Close one end of a vacuum gripper's hollow body and let air pass between its chambers there. Coordinates (y, z) start at the middle of the body's top edge, z upward.

- Body end: 224 wide and 46 high, corners 3 mm. Five chambers lie side by side between z = −39 and −4, parted by 3.5 mm walls at y = ±22 and ±66.
- M5 threads, 12 deep, at (±106.5, −23) and (±22, −6.5).
- A 1.5 mm foam gasket lies between, with 8 mm holes round the threads. It must end up 1 mm thick all round, however hard the screws are tightened.
- Vacuum to 0.75 bar inside.
- Nothing may stand out more than 15 mm, and hands touch it.
- Quantity: 400 a year.

Vacuum presses this cap on with about 0.075 × 224 × 46 = 770 N, so the screws only have to squeeze the gasket. I mill it from 6061-T6 flat bar in two set-ups; 400 a year don't justify a casting tool.

The plate matches the body's outline and is 10 mm thick. A pocket 190 by 18 mm and 6 deep crosses all five chambers and joins them. Its floor is still 4 mm, far more than the vacuum asks.

Four round lands, 8 mm across and 1 mm high, stand round the screw holes and pass through the gasket. They meet the body metal to metal, so the foam always stops at 1 mm, a third less than its free thickness, and the plate can't bow over soft foam at the screws.

The four holes are plain, 5.5 mm, for M5 button-head screws, and the plate's outer edge is broken by 0.4 mm. Countersunk screws would keep the outside flat, but the centres of the two end screws lie only 5.5 mm from the plate's ends: countersinks 11.2 mm across would cut through the broken edge there, and each would leave a sharp notch about 4.6 mm long where hands touch it. The 9.5 mm button heads stay on the flat face and stand 13.75 mm out from the body, within the 15 mm allowed.

The part in FreeCAD (millimetres):

```python
"""End cap."""

import math

import FreeCAD as App
import Part
from FreeCAD import Vector

EDGE_BREAK = 0.4  # on cut edges that a hand meets
CLEAR = {3: 3.4, 4: 4.5, 5: 5.5, 6: 6.6, 8: 9, 10: 11, 12: 13.5}


class GRIP:  # inside
    wide = 224
    high = 46
    floor = 7
    post = 11
    corner = 3
    m = 5


class END_CAP:
    thick = 10
    pocket = 6
    pocket_wide = 190
    pocket_high = 18
    corner = 5
    gap = 1  # closed-cell foam, squeezed as far as the lands round the screws allow
    land = 8


class CUP:
    pitch = 44


GRIP_POSTS = [(s * (GRIP.wide - GRIP.post) / 2, -GRIP.high / 2) for s in (-1, 1)] + [(s * CUP.pitch / 2, -GRIP.post / 2 - 1) for s in (-1, 1)]

END_POCKET_Y = GRIP.floor + END_CAP.pocket_high / 2 - GRIP.high


def rounded_rectangle(wide, high, r, y):
    """A face on XY with its centre at (0, y)."""
    edges = []
    corners = [(1, 1, 0), (-1, 1, 90), (-1, -1, 180), (1, -1, 270)]
    arcs = []
    for sx, sy, start in corners:
        centre = Vector(sx * (wide / 2 - r), y + sy * (high / 2 - r), 0)
        angles = [math.radians(start + a) for a in (0, 45, 90)]
        arcs.append([centre + Vector(r * math.cos(a), r * math.sin(a), 0) for a in angles])
    for i, points in enumerate(arcs):
        edges.append(Part.Arc(*points).toShape())
        edges.append(Part.LineSegment(points[2], arcs[(i + 1) % 4][0]).toShape())
    return Part.Face(Part.Wire(edges))


def end_outline():
    """End cap and gasket (y, z), with the way that joins the chambers."""
    outline = rounded_rectangle(GRIP.wide, GRIP.high, GRIP.corner, -GRIP.high / 2)
    way = rounded_rectangle(END_CAP.pocket_wide, END_CAP.pocket_high, END_CAP.corner + 0.5, END_POCKET_Y)
    return outline, way


thick = END_CAP.thick

outline, way = end_outline()
cap = outline.extrude(Vector(0, 0, thick))
cap = cap.makeChamfer(EDGE_BREAK, [e for e in cap.Edges if e.CenterOfMass.z > thick - 0.01])
cap = cap.cut(way.extrude(Vector(0, 0, END_CAP.pocket)))

lands = []
for x, y in GRIP_POSTS:
    base = Vector(x, y, -END_CAP.gap)
    hole = Part.makeCylinder(CLEAR[GRIP.m] / 2, thick + END_CAP.gap, base)  # for button heads; countersinks would cut the broken edge
    cap = cap.cut(hole)
    lands.append(Part.makeCylinder(END_CAP.land / 2, END_CAP.gap, base).cut(hole))
cap = cap.fuse(lands)

result = cap
Part.show(result)
```
